Near the hot end of a welding torch, a metal collar and a white insulating ring meet round the neck. Close that joint against spatter and dust, and keep metal from showing between them.

All positions are in mm along the nozzle's axis, from the point where the neck bends. The collar is 26.5 across up to 50, then 21 up to its end at 54. The white ring starts at 56 with 21, and steps up to 25.5 at 60. Between 54 and 56 only the neck's plastic sleeve remains, 16 across. The white ring is screwed up against this piece from the front and taken off for service.

The arc burns some 90 ahead. Nothing here may be thicker than 30. There is no load but the squeeze. Volume is 600 a year.

A joint this close to an arc wants rubber that stays elastic when hot, so the ring is compression moulded in silicone.

It seals by being a little too big for its place. The gap between the two shoulders is 10 mm and the ring is 10.4 long. An inner web, 2.4 mm thick, sits in the 2 mm gap between collar and white ring. Both are squeezed by 0.4 mm when the front is screwed up.

The bores are 0.6 mm under the parts they grip: 20.4 on 21 mm and 15.4 on the 16 mm sleeve. That grip also holds the ring in place when the front is off.

The outside is 27 mm, just over both neighbours, so it covers their edges. Its rims are rounded, 0.5 mm behind and 1 mm in front. The mould parts at the rear edge and at the web, where a trace of flash does no harm.

The model, in CadQuery:

```python
"""Black ring."""

import cadquery as cq

INSULATION_D = 16
BLACK_REAR = 50
BLACK_D = 27
BLACK_FRONT = 60
RING_SEAT_D, COLLAR_FRONT, RING_WEB, RING_SQUEEZE, RING_STRETCH = 21, 54, 2, 0.4, 0.6

web, front = COLLAR_FRONT + RING_WEB + RING_SQUEEZE, BLACK_FRONT + RING_SQUEEZE
seat, bore = RING_SEAT_D - RING_STRETCH, INSULATION_D - RING_STRETCH

ring = (
    cq.Workplane("XY", origin=(0, 0, BLACK_REAR))
    .circle(BLACK_D / 2)
    .extrude(front - BLACK_REAR)
    .faces("<Z").edges().fillet(0.5)
    .faces(">Z").edges().fillet(1)
    .faces(">Z").workplane().cboreHole(bore, seat, front - web)
    .faces("<Z").workplane().hole(seat, COLLAR_FRONT - BLACK_REAR)
)

result = ring
```
